Inside a battery cell, this flat link joins two packs of aluminium foil tabs to the aluminium terminal post, carries 66 A steadily and 180 A for 10 s, and must break a 2.5 kA short within 0.5 s. With x from the cell's centre and y from its centre line, the post's 10 mm spigot, 1.2 mm long, stands at x = 54.5 mm, and the tabs are welded underneath from x = 17 to 41 mm and from about 9 to 16 mm each side of the centre line; a plastic shield, 12 mm along x and 16.5 mm wide, will be moulded round the breaking point at x = 35 mm. Plastic rails 33.04 mm apart must keep the link from turning, a vent guard and feet limit it to x = 15.7 to 66.5 mm, and 3,000,000 are made a year.

The link is also a fuse, so one section must be much weaker than the rest. Aluminium 1050 welds to the post and tabs, and a 1.2 mm plate matches the spigot. Stamping cuts the whole outline cheaply.

The neck is 4 mm wide and 6 mm long, 4.8 mm². At 2.5 kA that is 521 A/mm², which melts aluminium in about 0.15 s if no heat escapes. But ends that stayed cool would keep it from melting. They must heat up too, so it may take longer than 0.5 s, and the time must be tested. At 180 A the short neck runs only about 1 K above its ends: ρJ²L²/8k = 0.8 K.

The neck lies between the two tab welds. Slits leave an arm on each side for the tabs and an 11 mm tongue towards the post. They slow the neck's heat on its way to post and welds. The tongue has 13.2 mm², so it heats about 7.6 times more slowly than the neck.

The plate is 32.74 mm wide, 0.15 mm a side inside the rails.

CAD program (FreeCAD, mm):

```python
"""Positive connector; the origin is on the post's axis, on the underside, where the tabs are welded."""

import FreeCAD as App
import Part
from FreeCAD import Vector

FIT = 0.03
PLAY = 0.15
POST_X = 54.5
POST_D = 10
TURNS = 27
CORE = 0.4
AL_FOIL, LFP_COAT = 0.015, 0.075
CU_FOIL, GRAPHITE_COAT = 0.01, 0.055
SEPARATOR_T = 0.012
# thickness and turns of each strip
SEPARATOR = (SEPARATOR_T, range(TURNS + 3))
ANODE = (CU_FOIL + 2 * GRAPHITE_COAT, range(1, TURNS + 2))
CATHODE = (AL_FOIL + 2 * LFP_COAT, range(1, TURNS + 1))
LAYERS = [SEPARATOR, ANODE, SEPARATOR, CATHODE]  # from the inside out
ROLL_T = CORE + 2 * sum(thick * len(turns) for thick, turns in LAYERS)
TAB_X = 29
TAB_W = 24
TAPE_T = 0.05
PACK_T = 2 * (ROLL_T + TAPE_T)
WELL_WALL = 1
LINK_T, LINK_R, LINK_END = 1.2, 2, 65  # connectors
LINK_W, LINK_TIP = PACK_T - 2 * (WELL_WALL + PLAY), TAB_X - TAB_W / 2
FUSE_X, FUSE_L, FUSE_W = 35, 6, 4
TONGUE_W, SLIT, SLIT_X, SLIT_R = 11, 1.5, 43, 0.6


def link_outline(side=()):
    half = [(LINK_END, LINK_W / 2, LINK_R), *side, (LINK_TIP, LINK_W / 2, LINK_R)]
    return [(x - POST_X, way * y, radius) for way in (1, -1) for x, y, radius in half[::way]]


def positive_outline():
    """Two slits part the tabs' arms from a tongue on the post, and widen to leave the fuse at its end."""
    near, far, arm = FUSE_X + FUSE_L / 2, FUSE_X - FUSE_L / 2, TONGUE_W + 2 * SLIT
    slit = [(SLIT_X, LINK_W), (SLIT_X, TONGUE_W), (near, TONGUE_W), (near, FUSE_W),
            (far, FUSE_W), (far, arm), (SLIT_X - SLIT, arm), (SLIT_X - SLIT, LINK_W)]
    return link_outline(side=[(x, width / 2, SLIT_R) for x, width in slit])


def rounded_face(corners):
    """Face inside an outline of right-angled corners, each (x, y, radius)."""
    points = [Vector(x, y, 0) for x, y, _ in corners]
    arcs = []
    for i, (_, _, radius) in enumerate(corners):
        corner = points[i]
        start = corner + (points[i - 1] - corner).normalize() * radius
        end = corner + (points[(i + 1) % len(points)] - corner).normalize() * radius
        center = start + end - corner
        middle = center + (corner - center).normalize() * radius
        arcs.append((start, middle, end))
    edges = []
    for i, (start, middle, end) in enumerate(arcs):
        edges.append(Part.LineSegment(arcs[i - 1][2], start).toShape())
        edges.append(Part.Arc(start, middle, end).toShape())
    return Part.Face(Part.Wire(edges))


corners = positive_outline()

link = rounded_face(corners).extrude(Vector(0, 0, LINK_T))
hole = Part.makeCylinder(POST_D / 2 + FIT, LINK_T + 2, Vector(0, 0, -1))

result = link.cut(hole)
Part.show(result)
```
